On top of a robot's wrist, four air lines and one signal cable come out for the user's gripper. They need a housing that keeps coolant jets out, 300 a year. The wrist has a milled flat of 86 × 102 mm (along × across) with a 1 mm gasket and four M3 threads at 74 × 88 mm about its centre. The lines rise through a window of 46 × 82 mm, its middle 6 mm behind that centre. Four push-in unions and a socket, all with M12 × 1 threads, must point forward to the tool. Their hexagons measure 13 and 14 mm across flats, and the unions reach 11 mm in from the wall's outer face. Users pull on the lines, and the housing may stand 30 mm high at most.

Five threaded ports in one wall call for solid metal, and 300 a year is few for a casting die. The panel is milled from a 6061 block on both faces; then the ports are tapped in a jig and the piece is anodised.

A plate of 84 × 100 × 3 mm covers the gasket. On it stands a hollow box of 54 × 92 mm, 23 mm high over all. Its front wall is 5 mm thick for the M12 × 1 threads, while roof and rear wall are 3 mm. The hollow matches the window, so the lines meet no ledge.

The ports stand in one row, 17.3 and 34 mm on either side of the middle one. A 13 mm hexagon is 15 mm over its corners, so at 15.5 and 16.5 mm apart neighbours would clear by about half a millimetre. But that would leave no room to tighten them: a 13 mm socket spanner is about 18 mm across, so its axis must stand 9 + 7.5 = 16.5 mm from the next union's and 9 + 8.1 = 17.1 mm from the signal socket's. The closer row would miss this by 1 and 0.6 mm; at 16.7 and 17.3 mm the spanner clears by 0.2 mm. The signal socket goes in first, while its own spanner has room. The outer hexagons reach 34 + 7.5 = 41.5 mm from the middle, and the box's front is flat to 42 mm, so the row fits. At 12.5 mm above the gasket the hexagons also pass over the plate, and so does the spanner, by 0.5 mm. The box sits 5 mm behind the plate's middle, and the four M3 heads stay free at the plate's corners.

The part in CadQuery (millimetres):

```python
"""Tool panel, drawn at its place on the wrist: x points forward to the tool, y across and z up.

The centre of the wrist's milled flat lies at x = -234, y = 0, z = 70.4. The squeezed gasket lifts the panel's underside to z = 71.2.
"""

import cadquery as cq

SQUEEZED = 0.8
CLEARANCE = {3: 3.4, 4: 4.5, 5: 5.5, 6: 6.6, 8: 9, 10: 11, 12: 13.5}

WRIST_H = 144
TOOL_PANEL_X, TOOL_PANEL, TOOL_PANEL_T, TOOL_BOX, TOOL_BOX_X, TOOL_WALL = -234, (84, 100), 3, (54, 92, 23), -239, 5
TOOL_SEAT, TOOL_CHAMFER = WRIST_H / 2 - 1.6, 2
TOOL_PANEL_Z = TOOL_SEAT + SQUEEZED
TOOL_BOLTS = (74, 88)
TOOL_PORTS = [(y, TOOL_PANEL_Z + 12.5) for y in (-34, -17.3, 0, 17.3, 34)]  # the middle one is the signal socket; a socket spanner fits between the hexagons
TOOL_FRONT = TOOL_BOX_X + TOOL_BOX[0] / 2

tool_plate = (
    cq.Workplane("XY", origin=(TOOL_PANEL_X, 0, TOOL_PANEL_Z))
    .box(*TOOL_PANEL, TOOL_PANEL_T, centered=(True, True, False))
    .edges("|Z")
    .fillet(6)
)

tool_box = (
    cq.Workplane("XY", origin=(TOOL_BOX_X, 0, TOOL_PANEL_Z))
    .box(*TOOL_BOX, centered=(True, True, False))
    .edges("|Z")
    .fillet(4)
    .faces(">Z")
    .edges()
    .chamfer(TOOL_CHAMFER)
)

tool_window = (
    cq.Workplane("XY", origin=(TOOL_BOX_X - 1, 0, TOOL_PANEL_Z))
    .box(
        TOOL_BOX[0] - 2 * TOOL_WALL + 2,
        TOOL_BOX[1] - 10,
        TOOL_BOX[2] - TOOL_PANEL_T,
        centered=(True, True, False),
    )
    .edges("|Z")
    .fillet(5.5)
)

panel = tool_plate.union(tool_box).cut(tool_window)

panel = (
    panel.copyWorkplane(cq.Workplane("XY", origin=(TOOL_PANEL_X, 0, TOOL_PANEL_Z + TOOL_PANEL_T)))
    .rarray(*TOOL_BOLTS, 2, 2)
    .hole(CLEARANCE[3], TOOL_PANEL_T)
)

# the outer ones run out in the hollow's round corners
panel = (
    panel.copyWorkplane(cq.Workplane("YZ", origin=(TOOL_FRONT, 0, 0)))
    .pushPoints(TOOL_PORTS)
    .hole(12, TOOL_WALL + 3)
)

result = panel
```
